The unpowered front wheel of a tow tractor turns on a fixed axle and carries about 6.1 kN, with 230 N m from its drum brake. Positions run from the tyre's middle plane, plus toward the wheel bolts. Two sealed 6305 bearings, 62 mm outside and 17 mm wide, sit at −52 to −35 and +33 to +50 mm, with a spacer clamped between their inner rings. Brake drum and wheel disc stack from −13 to +5 mm, centre on 94 mm, and are held by five M12 × 30 bolts on a 140 mm circle. The drum is 164 mm inside; inboard of −30 mm its brake leaves 90 mm free. We build 120 tractors a year, each with one such wheel.

Everything here is round and must run true to the bearings, so I turn the hub from C45 and blacken it.

The body is 80 mm in diameter, which leaves 9 mm of wall round the bearings and clears the brake. A flange of 162 mm, 12 mm thick, fits inside the drum and ends 5 mm short of the brake. The bolts pass 18 mm of drum and disc, so their last 12 mm fill the flange's threads. A 93.9 mm pilot, up to +6 mm, centres drum and wheel together.

Both seats are 61.98 mm, a press fit, with a 54 mm bore between their shoulders. The outer seat is cut 0.2 mm deeper than its bearing needs. The spacer alone then sets the distance between the bearings. If both shoulders touched, tightening the axle nut could load the balls against each other.

The model, in CadQuery:

```python
"""Front hub."""

import cadquery as cq

HUB_PILOT = 94
WHEEL_BOLTS = (140, 5, 90)
HUB_FLANGE = (162, -25, -13)
B6305 = (25, 62, 17)
LINK_X = 87
FRONT_BEARINGS = (-52, 33)
HUB_SPACER, AXLE_SLEEVE = (FRONT_BEARINGS[0] + B6305[2], FRONT_BEARINGS[1]), (FRONT_BEARINGS[1] + B6305[2], LINK_X)
FRONT_HUB = ([(80, FRONT_BEARINGS[0], -25), HUB_FLANGE, (HUB_PILOT - 0.1, -13, 6), (80, 6, AXLE_SLEEVE[0])],  # the second seat is deeper: the spacer places its bearing
             [(61.98, FRONT_BEARINGS[0], HUB_SPACER[0]), (54, HUB_SPACER[0], HUB_SPACER[1] - 0.2), (61.98, HUB_SPACER[1] - 0.2, AXLE_SLEEVE[0])])


def lathe_profile(steps, edge, bore=False):
    """(r, z) along steps of (diameter, from, to), with a chamfer on each corner that a tool reaches from an end."""
    s, points = -1 if bore else 1, []
    for k, (d, z0, z1) in enumerate(steps):
        for z, way, beyond in ((z0, 1, steps[:k]), (z1, -1, steps[k + 1:])):
            free = edge and all(s * (d - other[0]) > 2 * edge for other in beyond)
            points += ([(d / 2 - s * edge, z), (d / 2, z + way * edge)] if free else [(d / 2, z)])[::way]
    return points


def turned(outside, inside, edge=0.5):
    """A turned piece about z, with a bore."""
    skin = lathe_profile(outside, edge)
    core = lathe_profile(inside, edge, bore=True)[::-1]
    return cq.Workplane("XZ").polyline(skin + core).close().revolve(360, (0, 0, 0), (0, 1, 0))


def make_front_hub():
    d, count, start = WHEEL_BOLTS
    return (
        turned(*FRONT_HUB)
        .copyWorkplane(cq.Workplane("XY", origin=(0, 0, HUB_FLANGE[2])))
        .polarArray(d / 2, start, 360, count)
        .hole(12)
    )


result = make_front_hub()
```
